In a hand-held paint spray gun, a rod on the spray axis shuts the paint off at the nozzle and meters it when drawn back by up to 3.7 mm. Measured backward from the nozzle's seat, a sharp edge round a 1.5 mm bore that runs 2.5 mm further forward, the passage is 3 mm wide at first and 6 mm from 4.3 mm on; a soft packing of 3.45 mm bore lies at 33 to 36 mm; a pull collar starts at 57.4 mm, bored 3.5 mm for 7 mm and 4.1 mm beyond; and a stop face stands at 109.8 mm. The collar pushes the rod back with up to 267 N, and forward with 30 N, or an estimated 220 N when the trigger snaps shut; the rod stands in solvent paint, and 20,000 are needed a year.

Sealing and metering fall to one cone of 10° a side, which shuts on the 1.5 mm edge. It reaches 2.2 mm past the edge, so its 0.72 mm tip stays inside the bore. Drawn back 1 mm, it frees (1.5² − 1.15²) / 1.5² = 41% of the bore; after 2.2 mm it is clear.

The rod is stainless steel 303, against paint, turned from 4 mm bar and ground. The shank is 3.45 mm, to suit the packing. Behind it a seat of 3.53 mm, 6.5 mm long, is pressed into the collar's 3.5 mm bore. That fit alone carries the forward push: even at 0.012 mm tight it should hold about 900 N, still to be tested.

The backward push goes into a shoulder up to the full 3.9 mm, at 267 / 2.16 mm² = 124 MPa. The tail ends 106.1 mm behind the seat, which leaves the 3.7 mm stroke before the stop.

CAD program (OpenSCAD, mm):

```openscad
// Needle, with its tip at z = 0 and z running backward. The nozzle's seat lies at z = 2.2, so places here are 2.2 mm more than from the seat.

$fn = 96;

PIVOT_X = 66;
PIVOT_Z = 19.5;
PAINT_BORE = 1.5;
SHEET = 1.5;
WEB = 7.2;
WEB_LEAN = 5;
PULL = 13;

// How far behind the shut needle's tip the trigger, pulled by so many degrees, meets a part at height z from the spray axis.
// ball is the radius of a round-ended part, 0 for the collar.
function web_x(z, pull = 0, ball = 0) =
    let (lean = WEB_LEAN - pull)
    PIVOT_X + (SHEET + ball - WEB) / cos(lean) + (z - PIVOT_Z) * tan(lean) - ball;

NEEDLE_D = 3.5;
KNOB_X = 112;
SHANK_D = NEEDLE_D - 0.05;  // the packing's bore
NEEDLE_CONE = 10;
NEEDLE_SEAT = 2.2;
NEEDLE_TAIL = 3.9;
COLLAR_X = 59.6;
COLLAR_FIT = 7;
COLLAR_TIGHT = 0.03;
STROKE = round((web_x(-2.1, PULL) - COLLAR_X) * 100) / 100;

slope = 2 * tan(NEEDLE_CONE);
seat = NEEDLE_D + COLLAR_TIGHT;
step = COLLAR_X + COLLAR_FIT;
end = KNOB_X - STROKE;

// the collar slips over the shank and is pressed up to the tail's shoulder
module needle() {
    rotate_extrude()
        polygon([
            [0, 0],
            [(PAINT_BORE - NEEDLE_SEAT * slope) / 2, 0],
            [SHANK_D / 2, NEEDLE_SEAT + (SHANK_D - PAINT_BORE) / slope],
            [SHANK_D / 2, COLLAR_X],
            [seat / 2, COLLAR_X + 0.5],
            [seat / 2, step],
            [NEEDLE_TAIL / 2, step],
            [NEEDLE_TAIL / 2, end - 0.3],
            [(NEEDLE_TAIL - 0.6) / 2, end],
            [0, end],
        ]);
}

needle();
```
